- First gear of a small reduction gearbox, on the motor's shaft.
- Shaft: 4 mm, with a flat 0.5 mm deep over its last 5.5 mm. Heights count from the shaft's tip.
- Mates with a steel wheel of 32 teeth, module 0.8, 20°, profile shift −0.3, on an axis 18.8 mm away. The wheel is 4 mm wide and floats between 1.05 and 5.5 mm.
- The motor is fitted with this gear already on its shaft, through a 16 mm hole in a plate.
- Torque 0.05 N m in steady running and 0.113 N m at the current limit, both ways, at 4,000 rpm.
- Greased, indoors.
- 360 a year.

The centre distance gives 2 × 18.8 / 0.8 = 47 teeth in all, so this gear has 15. So few teeth would be undercut; a profile shift of +0.3 prevents that and matches the wheel's −0.3.

At the current limit the tooth force is 0.113 N m / 6 mm = 19 N. Over the wheel's 4 mm width, with a form factor of about 0.3, that bends a tooth with 20 MPa. Acetal carries this and slides well on steel.

The blank is turned, broached for the flat and hobbed. It is 5.5 mm wide: it covers the wheel wherever that floats, and uses the whole flat. At 14.1 mm across the tips it passes the 16 mm hole. The bore is 3.94 mm, so it presses onto the shaft while the flat carries the torque. Wide cones at both ends lead the shaft in.

CAD program (CadQuery, mm):

```python
"""Motor pinion."""

import math
import cadquery as cq

PIN_EDGE = 0.3
MODULE, SHIFT, BACKLASH = 0.8, 0.3, 0.06
MOTOR_TEETH = 15
MOTOR_PINION_W = 5.5
MOTOR_PINION_BORE = 3.94
SHAFT_FLAT = 0.5  # depth of the flat on the motor's shaft


def polar(radius, angle):
    a = math.radians(angle)
    return radius * math.cos(a), radius * math.sin(a)


def turned(*profile):
    """A round piece, from the (diameter, z) corners of its half section."""
    return cq.Workplane("XZ").polyline([(d / 2, z) for d, z in profile]).close().revolve(360, (0, 0), (0, 1))


def tip_diameter(teeth, shift):
    return MODULE * (teeth + 2 + 2 * shift)


def gear_outline(teeth, shift):
    """Involute teeth of 20 degrees, the first on the x axis."""
    pressure, pitch = math.radians(20), MODULE * teeth / 2
    base, tip = pitch * math.cos(pressure), tip_diameter(teeth, shift) / 2
    root = tip - 2.25 * MODULE
    thick = MODULE * (math.pi / 2 + 2 * shift * math.tan(pressure)) - BACKLASH

    def half(radius):
        roll = math.acos(min(base / radius, 1))
        return math.degrees(thick / (2 * pitch) + math.tan(pressure) - pressure - math.tan(roll) + roll)

    middle = (base + tip) / 2
    step = 360 / teeth
    outline = cq.Workplane("XY").moveTo(*polar(root, -half(base)))
    for i in range(teeth):
        a = i * step
        outline = (
            outline.lineTo(*polar(base, a - half(base)))
            .threePointArc(polar(middle, a - half(middle)), polar(tip, a - half(tip)))
            .threePointArc(polar(tip, a), polar(tip, a + half(tip)))
            .threePointArc(polar(middle, a + half(middle)), polar(base, a + half(base)))
            .lineTo(*polar(root, a + half(base)))
            .threePointArc(polar(root, a + step / 2), polar(root, a + step - half(base)))
        )
    return outline.close()


def bore_profile(d, z0, z1, lead):
    """A bore with a lead-in at both mouths, from the top down."""
    return (d + 2 * lead, z1), (d, z1 - lead), (d, z0 + lead), (d + 2 * lead, z0)


def flatted(bore):
    """A round section with a flat on its +x side."""
    x = bore / 2 - SHAFT_FLAT
    y = math.sqrt((bore / 2) ** 2 - x**2)
    return cq.Workplane("XY").moveTo(x, -y).lineTo(x, y).threePointArc((-bore / 2, 0), (x, -y)).close()


teeth = MOTOR_TEETH
shift = SHIFT
width = MOTOR_PINION_W
bore = MOTOR_PINION_BORE

result = (
    gear_outline(teeth, shift)
    .extrude(width)
    .cut(flatted(bore).extrude(width))
    .cut(turned((0, 0), (0, width), *bore_profile(bore - 2 * SHAFT_FLAT - PIN_EDGE, 0, width, SHAFT_FLAT + 1.5 * PIN_EDGE)))
)
```
